We need the piece that joins both hip servos of a small walking robot to its trunk. Measure x from the robot's middle, y backward from the underside of the servo ears, z up from the output axes.

The servos lie on their sides, outputs forward, with axes at x ±32. Each case spans |x| 21.9 to 62.3 and z ±10, and reaches back to y 27. The ears bear on y 0 from in front. Their holes, bushed for M2.5 screws, are at |x| 17.35 and 66.85, z ±5. Behind the sheet a tapped strip takes both screws of an ear; it is 5 mm wide, 16 long and 3 thick, and chamfered 0.9 mm to clear a bend. The servos go in from below.

The trunk's foot rests on top at z 11.8, held by M3 screws from below at (±15, y 8.4) and (±6, y 12.4). At that level a battery tray begins at y 17.7.

Either servo can stall at 1.8 N·m about its axis. Dry rooms, frequent falls. 50 a year.

Eight ear screws must land on one plane, under a flat top for the trunk. I fold all of it from one blank of 1.5 mm S420MC steel, which takes a bend radius of one thickness and needs no tooling for 50 pieces.

An apron 42.6 mm wide hangs between the cases and takes both inner ears. End walls come down outside the cases and turn outward into tabs for the outer ears. The cases have 0.3 mm to walls and top, and 0.6 mm to the apron's edges, so they slide in from below. The trunk's screws fall between the cases, where a driver reaches them.

At stall each ear carries 1.8 / 0.0495 = 36 N, shared by two screws. The outer holes' edges just touch the inside of a bend and would be pulled out of round, so all ear holes are drilled after folding. Slots 1.5 mm wide part the apron's bend from the top. The tabs' free corners are rounded to 2 mm.

The top needs steel for a stall. When the outer ear pulls down, its 36 N acts 45.5 mm from the apron's slots, where 13.6 × 1.5 mm of sheet is left: 1640 N·mm / 5.1 mm³ = 320 MPa. Aluminium 5052-H32 takes the same bends but yields near 190; S420MC yields at 420 MPa. The part weighs about 45 g, 30 g more than in aluminium, and is zinc-plated after drilling.

The part in build123d (millimetres):

```python
"""Pelvis. The origin lies on the hips' pitch axis: y = 0 is 5.6 mm in front of the ears' underside, and z = 0 is 36 mm below the servos' output axes."""

from collections import namedtuple
from build123d import *

SHEET = 1.5  # S420MC steel, for the servos' stall torque; zinc-plated after drilling
BEND = 2 * SHEET  # outside radius
GAP = 0.3  # between a servo case and the sheet that is folded round it
RELIEF = 1.5  # width of the bend reliefs
RELIEF_DEPTH = BEND + 0.8
TAB_CORNER = 2  # free corners of the outer ear tabs
M25_CLEAR = 2.7
M3_CLEAR = 3.4
Servo = namedtuple("Servo", "length width axis down up cover collar pitch rows horn horn_face horn_screws")
STANDARD = Servo(length=40.4, width=20, axis=10.1, down=27, up=8.5, cover=11, collar=12, pitch=49.5, rows=(-5, 5), horn=24, horn_face=16.6, horn_screws=14)
EAR_REACH = 7
LEG_X = 32  # roll axes from the middle
CROSS = 36  # height of the servos' output axes (roll) over the hips' pitch axis
SERVO_TAIL = STANDARD.length - STANDARD.axis
HORN_SET = 11  # from the face of a servo's horn back to the hips' pitch axis
ROLL_EAR_Y = STANDARD.horn_face - HORN_SET
PELVIS_X = LEG_X + SERVO_TAIL + GAP  # inside the end walls
PELVIS_TOP = CROSS + STANDARD.width / 2 + GAP + SHEET
PELVIS_BOTTOM = CROSS - STANDARD.width / 2
PELVIS_BACK = 23
APRON_X = LEG_X - STANDARD.axis - 2 * GAP
PELVIS_BOLTS = [(s * x, y) for s in (1, -1) for x, y in ((15, 14), (6, 18))]


def ear_holes(servo, ends=(1, -1)):
    """Ear holes in the servo's own x and y; end 1 is the output's end."""
    return [(servo.axis - servo.length / 2 + end * servo.pitch / 2, y) for end in ends for y in servo.rows]


def folded(t, *corners, radius=None):
    """Section of a strip of thickness t. One face runs through the corners, and the metal lies to its left."""
    points = [Vector(c) for c in corners]
    normals = [Vector(0, 0, 1).cross(b - a).normalized() for a, b in zip(points, points[1:])]
    pairs = list(zip([normals[0], *normals], [*normals, normals[-1]]))
    others = [p + (a + b) * t / (1 + a.dot(b)) for p, (a, b) in zip(points, pairs)]
    with BuildSketch() as section:
        Polygon(*points, *others[::-1], align=None)
        for point, other, (a, b) in list(zip(points, others, pairs))[1:-1]:
            inner, outer = (other, point) if a.cross(b).Z > 0 else (point, other)
            fillet(section.vertices().sort_by_distance(inner)[0], radius or t)
            fillet(section.vertices().sort_by_distance(outer)[0], (radius or t) + t)
    return section.sketch


def span(x0, x1, y0, y1):
    """A rectangle by its limits."""
    with BuildSketch() as area:
        with Locations(((x0 + x1) / 2, (y0 + y1) / 2)):
            Rectangle(abs(x1 - x0), abs(y1 - y0))
    return area.sketch


def along_y(y):
    """Sketch plane at that y, with the sketch's x and y along x and z; it faces forward."""
    return Plane.XZ.offset(-y)


drilled = True

under = PELVIS_TOP - SHEET
with BuildPart() as pelvis:
    with BuildSketch(along_y(PELVIS_BACK)):  # top and end wall
        add(folded(SHEET, (0, under), (PELVIS_X, under), (PELVIS_X, PELVIS_BOTTOM)))
    extrude(amount=PELVIS_BACK - ROLL_EAR_Y - BEND)
    with BuildSketch(Plane.XY.offset(under)):
        add(span(APRON_X + RELIEF, PELVIS_X - BEND, ROLL_EAR_Y, ROLL_EAR_Y + BEND))
    extrude(amount=SHEET)
    with BuildSketch(Plane.XY.offset(under)):
        add(span(APRON_X, APRON_X + RELIEF, ROLL_EAR_Y, ROLL_EAR_Y + RELIEF_DEPTH))
        with Locations(*[p for p in PELVIS_BOLTS if p[0] > 0]):
            Circle(M3_CLEAR / 2)
    extrude(amount=SHEET, mode=Mode.SUBTRACT)
    with BuildSketch(Plane.YZ):  # apron, for the inner ears
        add(folded(SHEET, (ROLL_EAR_Y + BEND + 0.5, PELVIS_TOP), (ROLL_EAR_Y, PELVIS_TOP), (ROLL_EAR_Y, PELVIS_BOTTOM)))
    extrude(amount=APRON_X)
    with BuildSketch(Plane.XY.offset(PELVIS_BOTTOM)):  # tab for the outer ear
        add(folded(SHEET, (PELVIS_X, PELVIS_BACK), (PELVIS_X, ROLL_EAR_Y), (PELVIS_X + EAR_REACH + 0.5, ROLL_EAR_Y)))
    extrude(amount=PELVIS_TOP - BEND - PELVIS_BOTTOM)
    fillet(pelvis.edges().filter_by(Axis.Y).group_by(Axis.X)[-1], TAB_CORNER)
    if drilled:  # the ear holes come after bending
        with BuildSketch(along_y(ROLL_EAR_Y)):
            with Locations(*[(LEG_X - x, CROSS + y) for x, y in ear_holes(STANDARD)]):
                Circle(M25_CLEAR / 2)
        extrude(amount=-SHEET, mode=Mode.SUBTRACT)
    mirror(about=Plane.YZ)

result = pelvis.part
```
